- Joins an oven door's outside handle to the latch crank inside.
- Datum: the front end; distances run inward.
- Handle: socket 8 mm across flats, 12.5 mm wide, 12 mm deep, held by an M5 screw that reaches 11 mm into the end.
- Bearings: 12 mm bores at 12 to 24 mm and at 51 to 60 mm.
- Crank: 8 mm thick, front face at 68.5 mm. Its hole is 12.2 mm round with flats 8.2 mm apart, set at 90° to the handle's flats. An M5 screw and washer hold it.
- Springs push the crank inward with 440 N.
- Misuse: 300 N pulling the grip straight out, 85 mm from the axis; or 150 N turning it at 130 mm.
- Dry, indoors. 300 pieces yearly.

The pull is the worst case: 300 x 85 = 25.5 N m bends the spindle where it enters the handle. There it is only 7.92 mm thick across the flats and bored for the screw. That section sees about 260 MPa if the handle's hub gives no support. Mild steel would yield, so it is 42CrMo4.

It is turned to 11.92 mm, which runs in the 12 mm bores, and is 76 mm long. The front flats are 12.5 mm long for a 12 mm socket, so the handle seats on the end and not on the shoulder.

At the rear it is the other way round. The flats are 7.5 mm long for an 8 mm crank, so the washer clamps the crank against the shoulder at 68.5 mm. These flats are milled at 90° to the front pair.

Both ends are tapped M5, 16 mm deep. Edges have 0.5 mm chamfers, and zinc plating keeps rust off.

The part in OpenSCAD (millimetres):

```openscad
// Spindle. Its front end is at z = 0 and inward is -z.
// SPINDLE_Y and CRANK_Y count inward from the door's outer face, 24 mm behind the front end.

$fn = 96;

ROSE_T = 12;
SPINDLE_THREAD = 16;
SPINDLE_D = 12;
SPINDLE_FLATS = 8;
SOCKET_DEPTH = 12;
SPINDLE_PLAY = 0.08;
CRANK_Y = 44.5;
CRANK_T = 8;
SPINDLE_Y = -ROSE_T - SOCKET_DEPTH;
SPINDLE_L = CRANK_Y + CRANK_T - 0.5 - SPINDLE_Y;
SPINDLE_ROUND = [SOCKET_DEPTH + 0.5, CRANK_Y - SPINDLE_Y];
CHAMFER = 0.5;
THREAD_BORE = 5;
eps = 0.01;

module rod(d, z0, z1) {
    translate([0, 0, min(z0, z1)])
        cylinder(d = d, h = abs(z1 - z0));
}

module chamfered_rod(d, l, c) {
    rotate_extrude()
        polygon([
            [0, -l], [d / 2 - c, -l], [d / 2, -l + c],
            [d / 2, -c], [d / 2 - c, 0], [0, 0]
        ]);
}

// Material outside a pair of flats that face +y and -y
module flats(z0, z1) {
    for (s = [0, 1])
        mirror([0, s, 0])
            translate([-SPINDLE_D, (SPINDLE_FLATS - SPINDLE_PLAY) / 2, z0])
                cube([2 * SPINDLE_D, SPINDLE_D, z1 - z0]);
}

module spindle() {
    difference() {
        chamfered_rod(SPINDLE_D - SPINDLE_PLAY, SPINDLE_L, CHAMFER);
        flats(-SPINDLE_ROUND[0], eps);
        rotate([0, 0, 90])
            flats(-SPINDLE_L - eps, -SPINDLE_ROUND[1]);
        rod(THREAD_BORE, -SPINDLE_THREAD, eps);
        rod(THREAD_BORE, -SPINDLE_L - eps, SPINDLE_THREAD - SPINDLE_L);
    }
}

spindle();
```
